A cable clamp in a circuit breaker works with a screw that turns but stays where it is. Its tip bears on a fixed copper jaw, and a steel cage climbs its thread and pulls the conductor tight. Design the screw.

Distances are from the jaw's front face, along the axis.

- Cage: tapped M6 × 1, 4.6 mm thick. Its near face travels from 0.4 to 9.6 mm.
- The plastic case must trap the screw: two ribs, above and below the axis and 8.2 mm apart, begin at 16.4 mm. Up to there, there is room for 11 mm across.
- A 7.8 mm bore in the front wall opens at 20.5 mm. The screw must stay behind that, since it is live.
- Fitters use a Pozidriv 2 or a flat screwdriver.
- Tightening torque is 3.5 Nm, which presses the tip on the jaw with 3500 / (0.2 × 6) = 2,900 N.
- It has to stand indoor panel air without rusting.
- We use 800,000 a year.

At 800,000 a year this is a cold-headed screw with a rolled thread, in boron steel 23MnB4, hardened and zinc plated.

**Length.** It measures 15.4 mm under the flange: 0.4 before the cage, 4.6 in it, 9.2 of travel, 0.2 to spare, and 1 mm of plain shank where the thread runs out. The shank is 5.35 mm thick, the size from which an M6 thread is rolled.

**Flange.** It is 9.6 mm across, so the ribs trap it by 0.7 mm above and below. It only keeps the screw in place, as the clamping force runs between tip and cage, so 0.9 mm of thickness is enough.

**Head.** At 7 mm it turns freely between the ribs, and it ends 3 mm behind the case's front. It has a Pozidriv 2 recess and a slot 1.3 mm wide, 1.2 mm deep.

**Tip.** A chamfer leaves a flat of 4.6 mm, which spreads the load on the soft copper.

**Stress.** 2,900 N on the thread's 20 mm² is 145 MPa, little for hardened steel.

The part in build123d (millimetres):

```python
"""Terminal screw. z = 0 is the underside of the flange and z points to the head; the jaw's front face is at z = -15.4."""

from math import atan2, cos, degrees, dist, hypot, radians, sin, sqrt, tan
from build123d import *

def polar(r, angle, centre=(0, 0)):
    return centre[0] + r * cos(radians(angle)), centre[1] + r * sin(radians(angle))


def heading(a, b):
    return degrees(atan2(b[1] - a[1], b[0] - a[0]))


DRAFT = 0.6
SCREW_D, SCREW_L, HEAD_D, HEAD_H, FLANGE_D, FLANGE_H = 6, 15.4, 7, 1.2, 9.6, 0.9
SHANK_D, RUN_OUT = SCREW_D - 0.65, 1  # the plain shank between thread and flange
WINGS, WING_W, TICK_R, TICK_W = [(1.8, 2.7), (2.5, 1.3)], 1, 2.3, 0.3  # Pozidriv 2: reach and depth of its wings, whose slope is two steps
SLOT_W, SLOT_DEEP = 1.3, 1.2
CUT = Mode.SUBTRACT


def turn_at(a, b, c):
    return (heading(b, c) - heading(a, b) + 180) % 360 - 180


def outline(*corners):
    """A face through corners (x, y) or (x, y, radius)."""
    marks = []
    for a, b, c in zip(corners[-1:] + corners[:-1], corners, corners[1:] + corners[:1]):
        r, turn = b[2] if len(b) > 2 else 0, turn_at(a, b, c)
        back, inward = r * tan(radians(abs(turn) / 2)), heading(a, b) + turn / 2 + (90 if turn > 0 else -90)
        marks.append([polar(back, heading(b, a), b), polar(hypot(r, back) - r, inward, b), polar(back, heading(b, c), b)])
    arcs = [Edge.make_three_point_arc(*m) for m in marks if dist(m[0], m[2]) > 1e-6]
    lines = [Edge.make_line(m[2], n[0]) for m, n in zip(marks, marks[1:] + marks[:1]) if dist(m[2], n[0]) > 1e-6]
    face = Face(Wire.combine(lines + arcs)[0])
    return face if face.normal_at().Z > 0 else -face


def prism(face, z0, z1, lean=DRAFT):
    """The face extruded from z0 to z1, narrowing toward z1 by the draft."""
    solid = Solid.extrude(Pos(Z=z0) * face, (0, 0, z1 - z0))
    sides = [f for f in solid.faces() if abs(f.normal_at().Z) < 0.5]
    return solid.draft(sides, Plane((0, 0, z0), z_dir=(0, 0, z1 - z0)), lean) if lean else solid


def slab(face, z0, z1):
    return prism(face, z0, z1, 0)


def turned(*corners):
    """A half section (r, z) revolved about z."""
    return Solid.revolve(Plane.XZ * outline(*corners), 360, Axis.Z)


TOP_OF_HEAD = FLANGE_H + HEAD_H
SCREW_SECTION = [(0, -SCREW_L), (SCREW_D / 2 - 0.7, -SCREW_L), (SCREW_D / 2, 0.7 - SCREW_L), (SCREW_D / 2, -RUN_OUT), (SHANK_D / 2, -RUN_OUT), (SHANK_D / 2, 0),
                 (FLANGE_D / 2, 0), (FLANGE_D / 2, FLANGE_H), (HEAD_D / 2, FLANGE_H), (HEAD_D / 2, TOP_OF_HEAD - 0.6), (HEAD_D / 2 - 0.7, TOP_OF_HEAD),
                 (1.7, TOP_OF_HEAD), (0.8, TOP_OF_HEAD - WINGS[0][1]), (0, TOP_OF_HEAD - WINGS[0][1])]


def cross(reach):
    """Four wings, and the ticks between them where the wings reach further."""
    half, tick, root = WING_W / 2, TICK_W / sqrt(2), TICK_R / sqrt(2)
    between = [(half + tick, half), (root + tick / 2, root - tick / 2), (root - tick / 2, root + tick / 2), (half, half + tick)] if reach > TICK_R else [(half, half)]
    return [polar(hypot(*p), heading((0, 0), p) + a) for a in (0, 90, 180, 270) for p in [(reach, -half), (reach, half), *between]]


with BuildPart() as screw:
    add(turned(*SCREW_SECTION))
    add([slab(outline(*cross(reach)), TOP_OF_HEAD, TOP_OF_HEAD - deep) for reach, deep in WINGS], mode=CUT)
    with BuildSketch(Plane.XY.offset(TOP_OF_HEAD)):
        Rectangle(FLANGE_D, SLOT_W)
    extrude(amount=-SLOT_DEEP, mode=CUT)

result = screw.part
```
